- Job: catch water vapour as ice inside the vacuum chamber of a freeze dryer, 2 litres of water a run.
- Datum: the back wall's inner face and the chamber's centre line, at the height of the two sleeves' axes.
- Refrigerant enters and leaves through two sleeves in the back wall, at 115 mm left and right. Their bores are 10.2 mm and they end 56 mm behind the datum. Fittings are brazed on behind them.
- Posts leave 276 mm of clear width. The room ends 410 mm in front of the back wall.
- A drain pan's edge lies 24 mm below and a steel cover 55 mm above.
- An 8 mm cross rod, 320 mm from the back wall, supports the front; its top is 5 mm below the datum.
- Down to -85 °C, 20 bar inside, vacuum outside, defrosted with hot gas.
- 300 a year.

Any joint inside the chamber could leak refrigerant into the vacuum, so the coil is one length of bent tube. I choose 10 x 1 mm stainless, which stays tough at -85 °C and welds to the sleeves. At 20 bar the hoop stress is 2 x 8 / (2 x 1) = 8 MPa.

Six passes lie 46 mm apart. An even number brings both ends out at the back, and five gaps of 46 mm put them at ±115 mm. The bends have a 23 mm radius, half the pitch and more than two diameters.

About 2.2 m of tube lies inside. Two litres of water make 2.18 litres of ice, a sleeve 37 mm across. That leaves 9 mm between passes for vapour, and the ice stays above the pan's edge.

The coil's front is 370 mm from the back wall, so the rod carries it near its free end. The tails reach 75 mm behind the wall's inner face, 19 mm past the sleeves, for the fittings.

The model, in build123d:

```python
"""Collector coil. The back wall's inner face is at y = 430, and the chamber's front lies toward -y."""

from build123d import *

TUBE_D = 10
TUBE_END = 505
COIL_PITCH = 46
COIL_PASSES = 6
COIL_SPAN = (65, 405)
COIL_X = COIL_PITCH * (COIL_PASSES - 1) / 2
CUT = Mode.SUBTRACT


def bent_tube(corners, d, wall, radius):
    with BuildPart() as piece:
        with BuildLine() as path:
            FilletPolyline(*corners, radius=radius)
        with BuildSketch(Plane(corners[0], z_dir=Vector(corners[1]) - Vector(corners[0]))):
            Circle(d / 2)
            if wall:
                Circle(d / 2 - wall, mode=CUT)
        sweep(path=path.line)
    return piece.part


COIL = [(COIL_PITCH * i - COIL_X, TUBE_END if (i, k) in ((0, 0), (COIL_PASSES - 1, 1)) else COIL_SPAN[(i + k + 1) % 2], 0)
        for i in range(COIL_PASSES) for k in (0, 1)], TUBE_D, 1, COIL_PITCH / 2

result = bent_tube(*COIL)
```
